- Two of these carry a laboratory vacuum manifold: each is the foot at one end and the handle there.
- Datum: the bench, below the header's axis.
- Header: a steel tube, 29.95 mm across at the plate, axis 25 mm up. On its underside is a flat sunk 1.5 mm, 6.5 mm wide along the tube. The tube ends 9 mm outside the flat's centre.
- The plate must hold the tube against rolling (2.4 N m shared by two plates) and sliding.
- A gloved hand, 95 x 25 mm, must pass through. One hand may take the full 113 N.
- Loaded, the manifold's weight acts 156 mm up, and it must stand on a 10° slope.
- Room: 150 mm deep; funnels overhang from 137 mm up.
- Wiped with ethanol, steamed at 121 °C.
- 1,000 a year.

A flat plate can be foot, bearing and handle at once, so I mill it from 12 mm 6061-T6 and anodise it. At 1,000 a year a casting tool isn't needed for so plain a shape.

On a 10° slope the weight leans 156 × tan 10° = 28 mm. The 125 mm foot gives 62.5 mm each side. The height is 92 mm, well under the funnels.

The hand slot is 114 x 28 mm with fully round ends, which suit the cutter and the fingers. It leaves an 8 mm bar on top and 5.5 mm at the sides. With 113 N on the bar, the end moment is about 113 × 114 / 8 = 1.6 N m, or 27 MPa in the sides, a tenth of yield.

Under the 30 mm bore lie 10 mm of metal, tapped M6 from the foot. A set screw there bears on the header's flat and is hidden in use. Edges are chamfered 0.8 mm for the hand. A 15 mm hole stands beside the bore.

The model, in CadQuery:

```python
"""End plate. Lies flat, with the middle of its foot on the origin."""

import cadquery as cq

AXIS_Z = 25  # header above the bench
TUBE_D = 30
PLATE_W, PLATE_H, PLATE_T = 125, 92, 12
PLATE_R = 8
PLATE_EDGE = 0.8
SLOT_L, SLOT_W, SLOT_Z = 114, 28, 70
HOLE_D, HOLE_X, HOLE_Z = 15, -37.5, 32.5
SCREW_D = 6

plate = (
    cq.Workplane("XY")
    .moveTo(0, PLATE_H / 2)
    .rect(PLATE_W, PLATE_H)
    .moveTo(0, SLOT_Z)
    .slot2D(SLOT_L, SLOT_W)
    .moveTo(0, AXIS_Z)
    .circle(TUBE_D / 2)
    .moveTo(HOLE_X, HOLE_Z)
    .circle(HOLE_D / 2)
    .extrude(PLATE_T / 2, both=True)
    .edges("|Z and >Y")
    .fillet(PLATE_R)
    .faces("|Z")
    .edges()
    .chamfer(PLATE_EDGE)
)

screw = cq.Workplane("XZ").circle(SCREW_D / 2).extrude(-AXIS_Z)

result = plate.cut(screw)
```
